Anyone must be able to stop a robotic mower by hitting its top, in the middle or at one end. Design the bar they hit; 20,000 a year, outdoors. Heights are from the well's floor, y is sideways.

The bar sits in a well of 39 × 101 mm. Over the outer parts of the well, the floor lies 3.5 mm lower. The floor is 2 mm thick and has a hole of 12.6 mm in its centre and holes of 7.6 mm at y ±28. Over those two stand springs of 10 mm outside and 8.6 inside: 19 mm long when free, 14 as fitted, 0.52 N/mm each.

Two sensors under the floor watch a magnet of 8 × 3 mm, whose lower face must be at -6 with the bar up. Their housings leave 13.5 mm between them. The bar travels 4 mm down and must not come out when pulled. Thread-forming screws of 2.9 × 9.5 mm and washers of 9 × 0.8 mm are to hold it.

A hand in a hurry needs a large, bright target and a light push. The bar is 98 × 37 mm, moulded in red ASA, which keeps its colour in the sun without paint. It is an arched cap with walls of about 2.2 mm, open below.

Two stems, 6.8 mm at their tips, guide it in the 7.6 mm holes. That play lets it tilt. Since the floor is lower at the ends, a push on one end still brings the middle down. Blades beside each stem press on the spring 14 mm above the floor: 2 × 0.52 × 5 = 5.2 N to start, 9.4 N at the bottom.

The stems reach 2 mm below the floor's top, flush with its underside. Screws and washers in their ends hold the bar in.

A boss of 11.5 mm in the middle carries the magnet down through the floor, with about 1 mm to each sensor housing. All of it draws in one direction, so the mould needs no slides.

The part in CadQuery (millimetres):

```python
"""Stop bar, where it sits in the mower: x is forward, y to the left, z up. The well's floor is at z = 249, its middle at x = 90.5."""

import math
import cadquery as cq

DRAFT = 0.6  # bosses, ribs and bores
SMALL_PILOT = 2.3
BAR_X, BAR_Y, BAR_Z, BAR_TRAVEL = (72.0, 109.0), 49.0, (253.0, 273.0), 4.0
BAR_MID, BAR_STEM_Y, BAR_SPRING_Z, BAR_MAGNET_Z = sum(BAR_X) / 2, 28.0, 263.0, 243.0
WELL_Z = BAR_Z[0] - BAR_TRAVEL


def chain(points, marks, closed=False):
    """Poles of cubic arcs through the points. A mark is None where the line runs on smoothly, 0 at a sharp corner, or the size of a blend."""
    n = len(points)
    spans = [(i, (i + 1) % n) for i in range(n if closed else n - 1)]

    def way(i):
        if marks[i] is not None:
            return None
        a, b = points[i] - points[i - 1], points[(i + 1) % n] - points[i]
        return (a.normalized() * b.Length + b.normalized() * a.Length).normalized()

    def part_of(c, t0, t1):
        def blossom(*ts):
            row = c
            for t in ts:
                row = [a + (b - a) * t for a, b in zip(row, row[1:])]
            return row[0]
        return [blossom(t0, t0, t0), blossom(t0, t0, t1), blossom(t0, t1, t1), blossom(t1, t1, t1)]

    arcs = []
    for i, j in spans:
        chord = points[j] - points[i]
        length, line, u, v = chord.Length, chord.normalized(), way(i), way(j)
        u, v = (
            w if w is not None else line if o is None else line * (2 * line.dot(o)) - o
            for w, o in ((u, v), (v, u))
        )
        arc = [points[i], points[i] + u * (length / 3), points[j] - v * (length / 3), points[j]]
        arcs.append(part_of(arc, min((marks[i] or 0) / length, 0.4), 1 - min((marks[j] or 0) / length, 0.4)))
    poles = [arcs[0][0]]
    for k, (_, j) in enumerate(spans):
        poles += arcs[k][1:]
        if marks[j]:
            a, b = arcs[k][3], arcs[(k + 1) % len(arcs)][0]
            poles += [a + (points[j] - a) * (2 / 3), b + (points[j] - b) * (2 / 3), b]
    return poles


def both_sides(half):
    """The closed line of which this is the left half."""
    half = [cq.Vector(*p) for p in half]
    return half + [cq.Vector(p.x, -p.y, p.z) for p in half[-2:0:-1]]


def patch(poles):
    """A bicubic face from its four rows of four poles."""
    face = cq.Face.makeRuledSurface(cq.Edge.makeBezier(list(poles[0])), cq.Edge.makeBezier(list(poles[-1])))
    surface = face._geomAdaptor()
    surface.IncreaseDegree(3, 3)
    for v, row in enumerate(poles, 1):
        for u, pole in enumerate(row, 1):
            surface.SetPole(u, v, pole.toPnt())
    return face.trim(0.0, 1.0, 0.0, 1.0)


def skin(rows, round_marks, row_marks, blends=True):
    """A solid whose surface runs through a net of closed rows; the first and the last row are flat."""
    round_marks, row_marks = (
        [m if blends or m is None else 0 for m in marks]
        for marks in (round_marks + round_marks[-2:0:-1], row_marks)
    )
    net = [chain(column, row_marks) for column in zip(*(chain(row, round_marks, True) for row in rows))]
    faces = [
        patch([column[j:j + 4] for column in net[i:i + 4]])
        for i in range(0, len(net) - 1, 3)
        for j in range(0, len(net[0]) - 1, 3)
    ]
    caps = [
        cq.Face.makeFromWires(
            cq.Wire.assembleEdges(
                [cq.Edge.makeBezier([column[end] for column in net[i:i + 4]]) for i in range(0, len(net) - 1, 3)]
            )
        )
        for end in (0, -1)
    ]
    return cq.Solid.makeSolid(cq.Shell.makeShell(faces + caps))


def slope(length, degrees=DRAFT):
    return abs(length) * math.tan(math.radians(degrees))


def turned(*points):
    """A solid of revolution about z, from its (radius, z) outline."""
    return cq.Workplane("XZ").polyline(points).close().revolve(360, (0, 0), (0, 1))


def peg(d, root, tip, draft=DRAFT):
    """A drafted boss or core, d across at its tip."""
    return turned((0, root), (d / 2 + slope(tip - root, draft), root), (d / 2, tip), (0, tip))


def pilot(d, mouth, end):
    """A drafted hole for a thread-forming screw, d across at half its depth."""
    more = slope(end - mouth) / 2
    return turned(
        (0, mouth),
        (d / 2 + more + 0.3, mouth),
        (d / 2 + more, mouth + math.copysign(0.3, end - mouth)),
        (d / 2 - more, end),
        (0, end),
    )


def block(xs, ys, root, tip, draft=1.0):
    """A drafted block, of the given size at its root."""
    x, y, less = xs[1] - xs[0], ys[1] - ys[0], slope(tip - root, draft)
    return (
        cq.Workplane("XY", origin=(sum(xs) / 2, sum(ys) / 2, root))
        .rect(x, y)
        .workplane(offset=tip - root)
        .rect(x - 2 * less, y - 2 * less)
        .loft(ruled=True)
    )


def span(half, middle=0.0):
    return middle - half, middle + half


def bar_body(wall):
    """An arched cap, built along x and turned across the mower."""
    half = (BAR_X[1] - BAR_X[0]) / 2

    def section(x, z, lean):
        outline = ((0, z + 0.3), (half - 3.5, z), (half - 0.4, z - 4), (half, BAR_Z[0] - 4), (0, BAR_Z[0] - 4))
        return both_sides([(x + lean * (z - h), y, h) for y, h in outline])

    rows = [
        section(x, BAR_Z[1] - drop, lean)
        for x, drop, lean in (
            (-BAR_Y + 0.3, 11, -0.03),
            (-BAR_Y + 7, 4.5, 0),
            (0, 0.3, 0),
            (BAR_Y - 7, 4.5, 0),
            (BAR_Y - 0.3, 11, 0.03),
        )
    ]
    if wall:
        rows = [
            [cq.Vector(p.x * (1 - wall / BAR_Y), p.y * (1 - wall / half), p.z - wall) for p in row]
            for row in rows
        ]
    body = skin(rows, [None, 1.5, 1.5, 0, 0], [0, 2.5, None, 2.5, 0], not wall)
    return cq.Workplane(obj=body.moved(cq.Location((BAR_MID, 0, 0), (0, 0, 1), 90)))


def make_stop_bar():
    below = cq.Workplane("XY", origin=(BAR_MID, 0, BAR_Z[0] - 10)).box(60, 120, 10, centered=(True, True, False))
    bar = bar_body(0).cut(bar_body(2.2)).cut(below)

    for y in (BAR_STEM_Y, -BAR_STEM_Y):  # guide stems with seats for the springs
        place = (BAR_MID, y, 0)
        bar = (
            bar.union(peg(6.8, BAR_Z[1] - 3.2, WELL_Z - 2).translate(place))
            .union(block(span(6.5), span(0.8), BAR_Z[1] - 3.2, BAR_SPRING_Z, draft=DRAFT).translate(place))
            .cut(pilot(SMALL_PILOT - 0.1, WELL_Z - 2, BAR_Z[1] - 4.5).translate(place))
        )

    # the magnet's boss
    place = (BAR_MID, 0, 0)
    return (
        bar.union(peg(11.5, BAR_Z[1] - 1, BAR_MAGNET_Z).translate(place))
        .cut(peg(8.08, BAR_MAGNET_Z, BAR_MAGNET_Z + 3).translate(place))
        .cut(peg(6.4, BAR_MAGNET_Z + 3, BAR_Z[1] - 2.4).translate(place))
    )


result = make_stop_bar()
```
